The front wall of a benchtop laboratory machine needs a recess for the fingers, for steadying and turning the machine on its bench. The recess also lets in cooling air. Heights count from the bench.

1. The wall is painted steel, 1.5 mm thick. Its window is 122.6 mm wide, from 34.1 to 66.9 mm high, with 1.5 mm corner radii. The cut edge must not be felt.
2. Nothing may stand out from the wall's front.
3. Behind the wall, a bar begins at 72 mm height and cables run 40 mm behind the wall's front face. Vent slots in the wall end at 30.3 mm and must stay open.
4. Four fingers must fit, at least 25 mm high and 20 mm deep.
5. Four fingers press with up to 50 N in all on any inner face. The machine isn't lifted by it.
6. At least 400 mm² of air openings, none wider than 2.5 mm.
7. It is wiped with ethanol and matches the white wall.
8. 40 a year.

A curved pocket with a rim and a flange would need welded seams in sheet metal, or a mould that 40 a year can't pay for. Printed in PA12 powder it is one piece, and paint matches it to the wall.

The pocket is an arc 113 mm wide, 26 mm deep and 29 mm high, with 1.6 mm walls. Held along one long edge only, the roof sees 50 x 26 / 48 = 27 MPa. The ribs between the back's slots see 8.3 x 24 / 8 / 0.85 = 29 MPa if six share the load. PA12 bears both.

The rim fills the window with 0.3 mm of play all round and ends flush with the wall's face, so it covers the cut edge. Behind the wall a flange of 132 x 37 mm, 1.5 mm thick, gives the glue its land. It runs from 32 to 69 mm high, between the vent slots and the bar.

Ten slots of 24 x 2 mm in the back give about 470 mm² for air.

The part in CadQuery (millimetres):

```python
"""Grip scoop."""

import math
import cadquery as cq

WALL_T = 1.5
SCOOP_CHORD = 113
SCOOP_DEPTH = 26
SCOOP_Z = (36, 65)
SCOOP_WALL = 1.6
SCOOP_RIM, SCOOP_FLANGE, SCOOP_FLANGE_Z, SCOOP_FLANGE_T = 122, 132, (32, 69), 1.5  # the flange lies behind the wall
SCOOP_VENT, SCOOP_VENT_PITCH = (24, 2), (28, 4)


def grown(span, by):
    return (span[0] - by, span[1] + by)


def mid(span):
    return (span[0] + span[1]) / 2


def window(width, z, y, thickness, radius):
    """A plate with rounded corners, centred on x, from y towards +y."""
    return (
        cq.Workplane("XZ", origin=(0, y, mid(z)))
        .rect(width, z[1] - z[0])
        .extrude(-thickness)
        .edges("|Y")
        .fillet(radius)
    )


radius = (SCOOP_CHORD ** 2 / 4 + SCOOP_DEPTH ** 2) / (2 * SCOOP_DEPTH)
middle = (0, SCOOP_DEPTH - radius)
outer_z = grown(SCOOP_Z, SCOOP_WALL)
half_chord = math.sqrt((radius + SCOOP_WALL) ** 2 - (WALL_T - middle[1]) ** 2)

scoop = (
    cq.Workplane("XY", origin=(0, 0, outer_z[0]))
    .moveTo(-half_chord, WALL_T)
    .threePointArc((0, SCOOP_DEPTH + SCOOP_WALL), (half_chord, WALL_T))
    .close()
    .extrude(outer_z[1] - outer_z[0])
)
scoop = scoop.union(window(SCOOP_RIM, outer_z, 0, WALL_T, 1.2))  # lines the wall's window
scoop = scoop.union(window(SCOOP_FLANGE, SCOOP_FLANGE_Z, WALL_T, SCOOP_FLANGE_T, 3))

hollow = (
    cq.Workplane("XY", origin=(0, 0, SCOOP_Z[0]))
    .center(*middle)
    .circle(radius)
    .extrude(SCOOP_Z[1] - SCOOP_Z[0])
)
vents = (
    cq.Workplane("XZ", origin=(0, 5, mid(SCOOP_Z) + 4))
    .rarray(*SCOOP_VENT_PITCH, 2, 5)
    .slot2D(*SCOOP_VENT)
    .extrude(-(2 * SCOOP_DEPTH - 5))
)

result = scoop.cut(hollow).cut(vents)
```
